Two rods in series keep a robot's gripper level. They meet at a lever that swivels on the elbow axis but never tilts; this is its plate. Angles are from the horizontal to the rear, upward.

- Hub on the elbow axis: Ø84.
- Rear rod: pivot boss Ø66 at 285 and 17°. Up to 0.6 kN.
- Front rod: fixed pin Ø15, clamped by a nut, at 220 and 138°. Up to 1.8 kN. Its pull lies 25 beside the plate's middle.
- Moment passed from one rod to the other: 100 N m.
- An error in either radius or in the angle between them tilts the load.
- Ten years, two shifts.
- 100 a year.

Accuracy matters more than strength here. A flat plate holds all three centres in one piece, but welding shifts the boss at the rear arm's end. So the boss's bearing seat is bored and the front pin's hole reamed after welding, in one clamping on a jig that sits in the hub. Distortion then reaches neither the radii nor the angle.

I laser-cut it from 15 mm S355. A ring of 54 mm radius surrounds the hub, and two tapered arms leave it. The rear arm narrows from 72 mm to 42 and ends in a hollow that cups the boss for welding. The front arm ends in an eye of 26 mm radius.

In its own plane, 100 N m gives less than 10 MPa where the front arm leaves the ring. The sideways pull is worse: 1.8 kN × 25 mm = 45 N m, on the 37 mm of metal beside the pin's hole, is about 32 MPa. That is low enough for the duty, and 15 mm also gives the pin a firm seat as long as its diameter.

CAD program (FreeCAD, mm):

```python
"""Lever plate."""

import FreeCAD as App
import Part
from FreeCAD import Vector
from math import asin, atan2, cos, degrees, hypot, radians, sin

LEVER_REAR, LEVER_REAR_ANGLE = 285, 17
LEVER_FRONT, LEVER_FRONT_ANGLE = 220, 138
WELD_GAP = 0.1                          # a side, where one piece is set into another for welding
LEAD = 0.5                              # lead-in chamfer


def polar(r, angle, at=Vector(0, 0, 0)):
    return at + Vector(r * cos(radians(angle)), r * sin(radians(angle)), 0)


def slanted(along, across, angle, at=Vector(0, 0, 0)):
    return polar(across, angle + 90, polar(along, angle, at))


LEVER_HUB_D = 84
LEVER_T = 15
LEVER_RING = 54
LEVER_ROOT = 36
LEVER_TIP = 21
LEVER_EYE = 26
LARGE_EYE = 66
LIGHT_BEARING = 15                      # 6902


def bore(d, z0, z1, at):
    """A fitted bore with its lead-in at z1."""
    hole = Part.makeCylinder(d / 2, z1 - LEAD - z0, at + Vector(0, 0, z0))
    lead = Part.makeCone(d / 2, d / 2 + LEAD, LEAD, at + Vector(0, 0, z1 - LEAD))
    return hole.fuse(lead)


rear, front = LEVER_REAR_ANGLE, LEVER_FRONT_ANGLE
up = Vector(0, 0, LEVER_T)

ring = Part.makeCylinder(LEVER_RING, LEVER_T)

corners = [slanted(u, v, rear) for u, v in ((0, -LEVER_ROOT), (LEVER_REAR - 20, -LEVER_TIP), (LEVER_REAR - 20, LEVER_TIP), (0, LEVER_ROOT))]
rear_arm = Part.Face(Part.makePolygon(corners + corners[:1])).extrude(up)

# The front arm's sides run from the root tangent to the round end
front_eye = polar(LEVER_FRONT, front)
way = degrees(atan2(LEVER_ROOT, LEVER_FRONT) - asin(LEVER_EYE / hypot(LEVER_FRONT, LEVER_ROOT)))
root_start = slanted(0, -LEVER_ROOT, front)
root_end = slanted(0, LEVER_ROOT, front)
arc_start = polar(LEVER_EYE, front + way - 90, front_eye)
arc_end = polar(LEVER_EYE, front - way + 90, front_eye)
front_arm = Part.Face(Part.Wire([
    Part.LineSegment(root_start, arc_start).toShape(),
    Part.Arc(arc_start, polar(LEVER_FRONT + LEVER_EYE, front), arc_end).toShape(),
    Part.LineSegment(arc_end, root_end).toShape(),
    Part.LineSegment(root_end, root_start).toShape(),
])).extrude(up)

plate = ring.multiFuse([rear_arm, front_arm]).removeSplitter()
plate = plate.cut(Part.makeCylinder(LEVER_HUB_D / 2 + WELD_GAP, LEVER_T))
plate = plate.cut(Part.makeCylinder(LARGE_EYE / 2, LEVER_T, polar(LEVER_REAR, rear)))
plate = plate.cut(bore(LIGHT_BEARING, 0, LEVER_T, front_eye))

result = plate.removeSplitter()
Part.show(result)
```
